An upright servo motor turns the base joint of a robot arm through a gear pair in a grease room below it. We need the small gear on the motor's shaft. Distances run down from the motor's flange.

- Mating gear: module 2, 20°, 70 teeth, axis 92 mm away, face from 39 to 57 mm.
- Shaft: 22 mm, with a 28 mm shoulder at 5.5 mm and its end at 57 mm; key 6 mm wide, its top 13.5 mm from the axis.
- A cap, pulled up by a screw in the shaft's end, presses the part against the shoulder, so the part must stand a little proud of the shaft. The cap's O-ring, 30 mm inside and 35 mm outside, bears on the part's end and keeps the grease out of bore and keyway.
- A lip seal for a 50 mm running face sits from 7 to 15 mm. The motor is lowered through it with this part already fitted.
- 15 N m peak, both ways, up to 3,800 rpm.
- 300 a year.

A centre distance of 92 mm at module 2 leaves 92 − 70 = 22 teeth. Their root diameter is 39 mm, and the keyway reaches 13.8 mm from the axis, so 5.4 mm of metal remains at its corners. The peak tooth force is only 15 / 0.022 = 680 N. The teeth are 20 mm wide, 1 mm over the mating gear at each end.

Teeth of full height would measure 48 mm over their tips, but a lip for a 50 mm face is smaller until it is stretched, and needs a lead-in from 46.5 mm. Such teeth could scrape the lip when the motor goes in. The tips are therefore turned down by 1.5 mm to 46.5 mm; the contact ratio falls from 1.7 to 1.4, which is still enough. A 20° cone then spreads the lip on to the running face. At 3,800 rpm that face slides at 10 m/s, which calls for a hard, ground surface. Hence 16MnCr5, turned, hobbed and broached, with teeth and seal face case-hardened and bore and seal face ground.

Between teeth and seal face lies a 38 mm neck, 17 mm long. It is below the root and gives a 50 mm hob room to run out. The overall length of 52.5 mm leaves the end 1 mm proud of the shaft for the cap.

The part in CadQuery (millimetres):

```python
"""Pinion. z = 0 is its lower end, 58 mm below the motor's flange; z points up to the motor."""

from math import acos, cos, degrees, pi, radians, sin, tan
import cadquery as cq

LEAD_IN = 0.5
SHAFT_SLOPE = 20

MOTOR_SHAFT = 22
MOTOR_KEY = 6
PINION_SEAL = (50, 65, 8)
GEAR_MODULE = 2
PINION_TEETH = 22
BACKLASH = 0.12
PINION_W = 20
PINION_TIP = 46.5  # less than full height, so that the teeth pass the seal's unstretched lip
PINION_NECK = 38
PINION_HUB_Z = 37
PINION_L = 52.5
CONE_DEEP = 1.75  # a long cone, over which the seal's lip slides on
CONE_L = round(CONE_DEEP / tan(radians(SHAFT_SLOPE)), 1)
KEYWAY_TO = MOTOR_SHAFT / 2 + 2.5 + 0.3  # DIN 6885


def polar(r, angle):
    return r * cos(radians(angle)), r * sin(radians(angle))


def gear_outline(workplane, module, teeth):
    """Involute teeth of 20 degrees, one of them on +x."""
    pitch = module * teeth / 2
    base, tip, root = pitch * cos(radians(20)), pitch + module, pitch - 1.25 * module

    def involute(r):
        a = acos(base / max(r, base))
        return degrees(tan(a) - a)

    def half(r):
        return degrees((pi * module / 2 - BACKLASH) / 2 / pitch) + involute(pitch) - involute(r)

    foot = max(base, root + 0.3 * module)
    heel = half(foot) + degrees(0.2 * module / root)
    step = 360 / teeth

    outline = workplane.moveTo(*polar(root, -heel))
    for k in range(teeth):
        a = k * step
        outline = (
            outline.lineTo(*polar(foot, a - half(foot)))
            .threePointArc(polar(pitch, a - half(pitch)), polar(tip, a - half(tip)))
            .threePointArc(polar(tip, a), polar(tip, a + half(tip)))
            .threePointArc(polar(pitch, a + half(pitch)), polar(foot, a + half(foot)))
            .lineTo(*polar(root, a + heel))
            .threePointArc(polar(root, a + step / 2), polar(root, a + step - heel))
        )
    return outline.close()


def gaps(teeth, width):
    """The metal that the hob takes from a blank."""
    blank = cq.Workplane("XY").workplane(offset=-1).circle(GEAR_MODULE * (teeth + 2) / 2 + 2)
    return gear_outline(blank, GEAR_MODULE, teeth).extrude(width + 2)


tip_r, neck_r, hub_r, bore_r = PINION_TIP / 2, PINION_NECK / 2, PINION_SEAL[0] / 2, MOTOR_SHAFT / 2

pinion = (
    cq.Workplane("XZ")
    .polyline(
        [
            (tip_r - LEAD_IN, 0),
            (tip_r, LEAD_IN),
            (tip_r, PINION_W - LEAD_IN),
            (tip_r - LEAD_IN, PINION_W),
            (neck_r, PINION_W),
            (neck_r, PINION_HUB_Z),
            (hub_r - CONE_DEEP, PINION_HUB_Z),
            (hub_r, PINION_HUB_Z + CONE_L),
            (hub_r, PINION_L - LEAD_IN),
            (hub_r - LEAD_IN, PINION_L),
            (bore_r + LEAD_IN, PINION_L),
            (bore_r, PINION_L - LEAD_IN),
            (bore_r, LEAD_IN),
            (bore_r + LEAD_IN, 0),
        ]
    )
    .close()
    .revolve(360, (0, 0, 0), (0, 1, 0))
    .cut(gaps(PINION_TEETH, PINION_W))
    .cut(cq.Workplane("XY").box(KEYWAY_TO, MOTOR_KEY, PINION_L, centered=(False, True, False)))
)

result = pinion
```
